A camera cradle pitches 30° either way on two stub shafts. You are designing the part at its right end, which joins the camera bar to the stub. Take the pitch axis as datum.

- Inside: the bar's end, 12 mm thick and 60 mm high, has two M6 threads 42.5 mm behind the axis, one 24 mm above it and one 20 mm below.
- Outside: the stub has a Ø60 flange, a Ø16 spigot 3 mm long and four Ø6.6 holes on a 44 mm circle, at 45°. The stub is already clamped in its bearing when the cradle is offered up, so its screws go in from outside.
- A 14 mm cable bundle passes through, 96 mm behind the axis and 12 mm above it, and flexes as the cradle pitches.

At the lowest setting, cross beams lie in front and behind, from 125 to 165 mm out, with their tops 123 mm below the axis and their edges rounded to a 2 mm radius. Fitters may push on any edge with 150 N. One a station, 150 a year.

The cheek is a flat plate, but the spigot needs a close-fitting seat, so I mill it on both sides from 6061-T6, 10 mm thick, and anodise it.

The Ø16 seat centres the stub. It is 3.5 mm deep for a 3 mm spigot, so the flange bears flat. The four holes round it are threaded M6, because the stub's screws come from outside. The bar's two screws pass through Ø6.6 holes.

The Ø32 cable hole leaves about 9 mm round the bundle. Both its rims are chamfered 1.5 mm, since a sharp edge would wear the cables as the cradle pitches.

The outline is 324 mm long and 106 mm high, with sloping upper corners. At the lowest setting, its lower corner swings past the cross beam with over 5 mm to spare.

A 150 N sideways push on the front edge, 204.5 mm from the bar's screws, makes at most 150 x 204.5 / (92.8 x 10² / 6) = 20 MPa there, which is little for this alloy.

CAD program (FreeCAD, mm):

```python
"""Right cheek."""

import math

import FreeCAD as App
import Part
from FreeCAD import Vector

BAR_T = 12
BAR_FRONT = 36.5
BAR_RISE = 2
BAR_HOLES = 44
CHEEK_L, CHEEK_H, CHEEK_T, CHEEK_TOP, CHEEK_SIDE = 324, 106, 10, 218, 58
FLANGE_PCD = 44
SPIGOT_D = 16
SPIGOT_L = 3
CABLE_HOLE_D, CABLE_HOLE_Y, CABLE_HOLE_Z, CABLE_HOLE_CHAMFER = 32, 96, 12, 1.5
CLEAR = {3: 3.4, 4: 4.5, 5: 5.5, 6: 6.6, 8: 9}


def both_sides(half):
    """An outline from its right half, which is listed upward."""
    return [*half, *[(-x, y) for x, y in reversed(half)]]


def cheek(side):
    """Inner face on z = 0, the pitch axis through the origin; side * x points to the rear."""
    outline = both_sides([(CHEEK_L / 2, -CHEEK_H / 2), (CHEEK_L / 2, CHEEK_SIDE - CHEEK_H / 2), (CHEEK_TOP / 2, CHEEK_H / 2)])
    points = [Vector(x, y, 0) for x, y in outline]
    plate = Part.Face(Part.makePolygon(points + points[:1])).extrude(Vector(0, 0, CHEEK_T))
    holes = []
    for angle in (45, 135, 225, 315):
        a = math.radians(angle)
        holes.append(Part.makeCylinder(6 / 2, CHEEK_T, Vector(FLANGE_PCD / 2 * math.cos(a), FLANGE_PCD / 2 * math.sin(a), 0)))
    for y in (-BAR_HOLES / 2, BAR_HOLES / 2):
        holes.append(Part.makeCylinder(CLEAR[6] / 2, CHEEK_T, Vector(side * (BAR_FRONT + BAR_T / 2), BAR_RISE + y, 0)))
    holes.append(Part.makeCylinder(SPIGOT_D / 2, SPIGOT_L + 0.5, Vector(0, 0, CHEEK_T - SPIGOT_L - 0.5)))
    return plate.cut(holes)


part = cheek(1).cut(Part.makeCylinder(CABLE_HOLE_D / 2, CHEEK_T, Vector(CABLE_HOLE_Y, CABLE_HOLE_Z, 0)))
rims = [e for e in part.Edges if isinstance(e.Curve, Part.Circle) and abs(e.Curve.Radius - CABLE_HOLE_D / 2) < 1e-6]
part = part.makeChamfer(CABLE_HOLE_CHAMFER, rims)

result = part
Part.show(result)
```
